Design the upper shaft of a vertical 60 rpm water impeller: 25 N m, 250 N downward, and 100 N sideways at -1,104 mm. Heights are from the underside of the lower bearing. Two 6206 bearings (30 x 62 x 16) start at 0 and 150 mm, with a loose spacer of 31 mm bore between their inner rings, and an M30 x 1.5 lock nut, 9 mm high, above them. A coupling hub of 20 mm bore with a 6 mm key occupies 178 to 208 mm. A 30 mm lip seal runs at -17 to -10 mm, and a splash disc of 30.1 mm bore sits at -50 to -32 mm. A removable sleeve of 28 mm bore covers the bottom end from -164 to -236 mm. It is held by an M8 screw at -200 mm and hangs on a 6 mm cross pin at -178 mm. Damp air over ponds; 50 a year.

Damp air and a running seal call for stainless 316, turned between chuck and centre and ground where bearings and seal run. A 36 mm collar under the lower bearing is the fixed end. The lock nut clamps both inner rings and the spacer against it.

Both seats are 30.01 mm for a light press. Between them the shaft drops to 29.7 mm, so the lower bearing slides freely from one seat to the other. A groove of 27.6 mm at the upper bearing's top face gives the thread a run-out, which lets the nut seat fully.

At the 20 mm coupling nose, 25 N m gives 16 MPa of shear, perhaps doubled at the keyway. The side push bends the shaft hardest at the pin's hole: 100 N x 0.926 m on 1,320 mm³ is 70 MPa, about a third of the steel's yield. But it reverses at each turn, and the hole's edge about doubles it: 140 MPa, against the roughly 200 MPa that a polished bar of 316 bears for good. That margin is slim, so the hole's edges are to be rounded and smoothed.

The bottom 72 mm is 27.7 mm across with a 4 mm tapered lead, so the sleeve slides on easily. The M8 thread across it lets the screw draw the two together and take up the 0.3 mm of play. A reamed 6 mm hole holds the pin.

The part in CadQuery (millimetres):

```python
"""Spindle. z runs up from its bottom end, so the lower bearing's underside is at z = 236.

The muff is the removable sleeve, which joins this shaft's stub to that of the shaft below.
"""

import cadquery as cq

BRIDGE_Z = 1125
BAR_W = 40
DECK_Z = BRIDGE_Z + BAR_W / 2
DECK_T = 12
BEARING_BORE = 30
BEARING_W = 16
BEARING_SPAN, BEARING_RISE = 150, 7
HOUSING_Z = DECK_Z + DECK_T
LOWER_BEARING_Z = HOUSING_Z + BEARING_RISE
UPPER_BEARING_Z = LOWER_BEARING_Z + BEARING_SPAN
LOCK_THREAD_L = 12
JAW_HUB_L = 30
JAW_BORE = 20
JAW_Z = UPPER_BEARING_Z + BEARING_W + LOCK_THREAD_L
SMALL_KEY = (6, 6, 25, 3.5, 2.8)  # width, height, length, depth in shaft and in hub: DIN 6885 A
SHAFT_D = 30
MUFF_Z = 850
MUFF_L = 150
STUB_D = 28
STUB_L = 72
STUB_CONE = 4
STUB_PLAY, STUB_LEAD = 0.3, 2  # an easy fit with a long lead-in; a screw draws each stub against the same side of the bore, which lines both up
MUFF_SCREW, MUFF_THREAD = 36, 8  # from each end of the muff; the stubs are tapped, and the muff has clearance holes
PIN_D = 6
PIN_DROP = 14
SPINDLE_Z = MUFF_Z + MUFF_L - STUB_L
HUB_PLAY = 0.03  # of keyed hubs
COLLAR_D, COLLAR_L, SEAT_GRIP, RELIEF_D = 36, 6, 0.01, 29.7
ALONG_X = "YZ"


def half_section(*profiles):
    """The outline that is revolved about z; points are (diameter, z)."""
    return cq.Workplane("XZ").polyline([(d / 2, z) for profile in profiles for d, z in profile]).close()


def cross_drill(body, holes, outside):
    """Drills right through a round piece that stands on z; holes are (height, diameter, direction)."""
    for z, d, along in holes:
        body = body.cut(cq.Workplane(along, origin=(0, 0, z)).circle(d / 2).extrude(outside, both=True))
    return body


def keyway(key, shaft_d, z):
    """The floor of a closed keyway on the +x side of a shaft."""
    return cq.Workplane("YZ", origin=(shaft_d / 2 - key[3], 0, z)).slot2D(key[2], key[0], 90)


SEAT_D, STUB_FIT_D, NOSE_D = BEARING_BORE + SEAT_GRIP, STUB_D - STUB_PLAY, JAW_BORE - HUB_PLAY
LOWER_SEAT, UPPER_SEAT = LOWER_BEARING_Z - SPINDLE_Z, UPPER_BEARING_Z - SPINDLE_Z
NOSE_Z = JAW_Z - SPINDLE_Z
SPINDLE_L = NOSE_Z + JAW_HUB_L
THREAD_RELIEF = (27.6, UPPER_SEAT + BEARING_W - 2, UPPER_SEAT + BEARING_W + 1)  # diameter, from, to
SPINDLE_TAIL = [(STUB_FIT_D - 2 * STUB_LEAD, 0), (STUB_FIT_D, 2 * STUB_LEAD), (STUB_FIT_D, STUB_L), (SHAFT_D, STUB_L + STUB_CONE), (SHAFT_D, LOWER_SEAT - COLLAR_L), (COLLAR_D, LOWER_SEAT - COLLAR_L)]
SPINDLE_HEAD = [
    (COLLAR_D, LOWER_SEAT), (SEAT_D, LOWER_SEAT), (SEAT_D, LOWER_SEAT + BEARING_W), (RELIEF_D, LOWER_SEAT + BEARING_W + 1), (RELIEF_D, UPPER_SEAT - 1), (SEAT_D, UPPER_SEAT),
    (SEAT_D, THREAD_RELIEF[1]), (THREAD_RELIEF[0], THREAD_RELIEF[1]), (THREAD_RELIEF[0], THREAD_RELIEF[2]), (BEARING_BORE, THREAD_RELIEF[2]),
    (BEARING_BORE, NOSE_Z - 1.2), (BEARING_BORE - 2.4, NOSE_Z), (NOSE_D, NOSE_Z), (NOSE_D, SPINDLE_L - 1), (NOSE_D - 2, SPINDLE_L)]

spindle = half_section([(0, 0)], SPINDLE_TAIL, SPINDLE_HEAD, [(0, SPINDLE_L)]).revolve(360, (0, 0, 0), (0, 1, 0))
spindle = spindle.cut(keyway(SMALL_KEY, JAW_BORE, NOSE_Z + JAW_HUB_L / 2).extrude(JAW_BORE))
spindle = cross_drill(spindle, [(STUB_L - MUFF_SCREW, MUFF_THREAD, ALONG_X), (STUB_L - PIN_DROP, PIN_D, ALONG_X)], STUB_D)  # M8, and H7 for the pin

result = spindle
```
